Design the propeller for the two rotors of a toy quadcopter that turn anticlockwise seen from above; each must lift 2.9 N at 4,900 rpm and survive being flown into grass and walls. It stands on the end of a gear hub, taken as z 0, and is clamped by a nut at z 20, on a 2.96 mm shaft with a flat 1 mm from the axis; it leaves the motor housing through a 9.6 mm hole whose rim is at z 2, and a 15.6 mm cap covers the nut. The nearest rotor axis is 262 mm away, the gear's end carries a small moulding scar beside the shaft, users must be able to tell this hand from the other, and 100,000 are needed a year.

Lift at low power wants a large disc. Two rotors 262 mm apart allow just under 131 mm of radius; I take 117.5 mm, which leaves 27 mm between the tips.

There are two blades, widest at about 25 mm in plan near a third of the radius. They twist from 26° at the root to 11.5° at the tip, and thin from 2.6 to 1.1 mm. Each carries 1.45 N. At the hub's edge that is roughly 0.11 N m on a section about 9 mm wide, or 20 to 25 MPa in bending; the blade's centrifugal pull adds about 3 MPa.

PA6 takes that and bends in a crash where a brittle plastic would snap. It is injection moulded.

The hub is 15 mm across, hollow below, with four ribs. A stalk about 8 mm thick reaches down through the housing's hole to the gear. The keyed bore fits at its middle and opens slightly toward both ends, so the mould's pins can leave.

A small notch at the foot clears the gear's scar. Two dots on the hub mark this hand.

CAD program (CadQuery, mm):

```python
"""Anticlockwise propeller. The end of the gear hub, z 0 in the brief, lies at z 27 here."""

import math
import cadquery as cq

DRAFT = 1
SHAFT_D = 2.96
SHAFT_FLAT = 1
STALK_Z = 27
HUB_D, HUB_Z, HUB_TOP, STALK_D, BLADE_Z = 15, 39.6, 47, 8.4, 42.1
BLADE_R = 117.5
BLADE_ROWS = [(5, 3.4, -3.4, 2.6, 26), (14, 5.2, -6, 2.4, 26), (24, 8.8, -12, 2.2, 25.5), (35, 10.3, -15, 2, 23), (48, 10.2, -14.6, 1.8, 20.5), (62, 9.5, -12.9, 1.7, 18),
              (76, 8.6, -11, 1.5, 16), (90, 7.8, -9.2, 1.4, 14), (104, 6.9, -7.5, 1.2, 12.5), (118, 6, -5.8, 1.1, 11.5)]
BLADE_EDGE, BLADE_CAMBER = 0.7, 0.05
MARK_D, MARK_DEPTH, MARKS = 1.4, 0.3, [-1.1, 1.1]  # one dot on the hub for clockwise, two for anticlockwise
Z = cq.Vector(0, 0, 1)


def lean(height, draft=DRAFT):
    return abs(height) * math.tan(math.radians(draft))


def peg(z, d, length, way=1, draft=0.6):
    """A pin, boss or cored hole, d across where it starts; it narrows by the draft (a negative one widens)."""
    return cq.Solid.makeCone(d / 2, d / 2 - lean(length, draft), length, cq.Vector(0, 0, z), Z * way)


def block(x0, x1, y0, y1, z0, z1, draft):
    """A block of the given plan at z0, which narrows by the draft toward z1."""
    ends = []
    for z, d in ((z0, 0), (z1, lean(z1 - z0, draft))):
        corners = [(x0 + d, y0 + d, z), (x1 - d, y0 + d, z), (x1 - d, y1 - d, z), (x0 + d, y1 - d, z)]
        ends.append(cq.Wire.makePolygon([cq.Vector(*c) for c in corners], close=True))
    return cq.Solid.makeLoft(ends, True)


def keyed_bore(z0, z1):
    """The bore of gear and propeller, with the flat that drives them. It fits at its waist and is drafted toward both ends."""
    waist, d, flat = (z0 + z1) / 2, SHAFT_D + 0.08, SHAFT_FLAT + 0.04
    halves = [peg(waist, d, z1 - waist, way, -0.55).intersect(block(-3, 3, -3, flat, waist, end, -0.55)) for way, end in ((-1, z0), (1, z1))]
    lead_in = peg(z0, d + 0.9, 0.45, 1, 45).intersect(cq.Solid.makeBox(6, 3 + flat + 0.04, 0.45, cq.Vector(-3, -3, z0)))
    return lead_in.fuse(*halves)


def blade_stations():
    """For each section of a blade along +x: leading edge, middle of the cambered line, trailing edge, thickness."""
    stations = []
    for r, lead, trail, thick, angle in BLADE_ROWS:
        at = lambda y, lift=0: cq.Vector(r, y, BLADE_Z + lean(1, angle) * y + lift)
        stations.append((at(lead), at((lead + trail) / 2, BLADE_CAMBER * max(lead - trail - 7, 0)), at(trail), thick))
    return stations


def blade_section(lead, crest, trail, thick):
    """The closed outline of a blade at one station: two curved skins, joined by short upright edges."""
    edge = Z * (BLADE_EDGE / 2)
    bulge = Z * (thick - BLADE_EDGE / 2)
    middle = crest * 2 - (lead + trail) * 0.5
    return cq.Wire.assembleEdges([
        cq.Edge.makeBezier([lead + edge, middle + bulge, trail + edge]),
        cq.Edge.makeLine(trail + edge, trail - edge),
        cq.Edge.makeBezier([trail - edge, middle - bulge, lead - edge]),
        cq.Edge.makeLine(lead - edge, lead + edge),
    ])


tip = (
    cq.Workplane("XY")
    .polyline([(0, -20), (BLADE_R - 8, -20), (BLADE_R, -4.5), (BLADE_R - 1, 4), (BLADE_R - 30, 20), (0, 20)])
    .close()
    .extrude(60)
    .edges(cq.selectors.NearestToPointSelector((BLADE_R, -4.5, 30)))
    .fillet(2.5)
    .edges(cq.selectors.NearestToPointSelector((BLADE_R - 1, 4, 30)))
    .fillet(5)
)
blade = cq.Workplane(obj=cq.Solid.makeLoft([blade_section(*station) for station in blade_stations()])).intersect(tip)

prop = (
    cq.Workplane(obj=peg(BLADE_Z, HUB_D, HUB_TOP - BLADE_Z, 1, DRAFT))
    .union(cq.Workplane(obj=peg(BLADE_Z, HUB_D, BLADE_Z - HUB_Z, -1, DRAFT)))
    .union(blade)
    .union(blade.rotate((0, 0, 0), (0, 0, 1), 180))
    .cut(cq.Workplane(obj=peg(HUB_Z, HUB_D - 2.8, HUB_TOP - HUB_Z - 1.8, 1, 2)))
    .union(cq.Workplane(obj=peg(HUB_TOP - 1, STALK_D, HUB_TOP - 1 - STALK_Z, -1)))
)

rib = cq.Workplane(obj=block(3, HUB_D / 2 - 0.7, -1.3 / 2, 1.3 / 2, HUB_TOP - 1, HUB_Z + 0.6, DRAFT))
for angle in (0, 90, 180, 270):
    prop = prop.union(rib.rotate((0, 0, 0), (0, 0, 1), angle))

prop = prop.cut(cq.Workplane(obj=keyed_bore(STALK_Z, HUB_TOP)))

# clears the gate scar on the gear's hub
scar = cq.Workplane("XY", origin=(0, 0, STALK_Z - 1)).box(2.2, 3.2, 1.6, centered=(True, False, False))
marks = (
    cq.Workplane("XY", origin=(0, HUB_D / 2 - 2.2, HUB_TOP))
    .pushPoints([(x, 0) for x in MARKS])
    .circle(MARK_D / 2)
    .extrude(-MARK_DEPTH)
)

result = prop.cut(scar).cut(marks)
```
